Design the bottom of a small pressure tank for polyurethane resin or rinse water. Three tanks go into each machine, so 120 a year.

- Wall: a stainless cylinder, 250 mm outside, 2 mm thick, welded on top of the bottom all round.
- Pressure: up to 3.5 bar, where the relief valve opens.
- Outlet: a valve with an M12 x 1 thread, 8 mm long, in the middle.
- Three legs of 40 mm square tube are welded underneath, centred 95 mm from the axis.
- The contents must not rust it, and it has to be cleaned from inside.

A dished end would be lighter, but at this size and pressure a flat disc will do, and the legs and valve can go straight onto it. It is cut by laser from 304, then drilled and tapped.

The diameter is 254 mm, 2 mm more than the wall all round, which makes a ledge for the fillet weld.

Thickness comes from bending. Held only at its rim, the disc sees 1.24 x 0.35 x (123 / 8)² = 103 MPa at 3.5 bar. The outlet hole can about double that at its edge, which is close to 304's yield of some 205 MPa. The peak is local, the steel is ductile, and the legs and the welded wall help, but the first tank must pass a pressure test. The same 8 mm gives the valve its full thread, so no boss is needed.

CAD program (FreeCAD, mm):

```python
"""Tank floor. 100 MPa at the relief valve's 3.5 bar."""

import FreeCAD as App
import Part
from FreeCAD import Vector

UP = Vector(0, 0, 1)
TANK_D = 250
TANK_FLOOR = 8

floor = Part.makeCylinder((TANK_D + 4) / 2, TANK_FLOOR, Vector(0, 0, 0), UP)
floor = floor.cut(Part.makeCylinder(12 / 2, TANK_FLOOR, Vector(0, 0, 0), UP))

result = floor
Part.show(result)
```
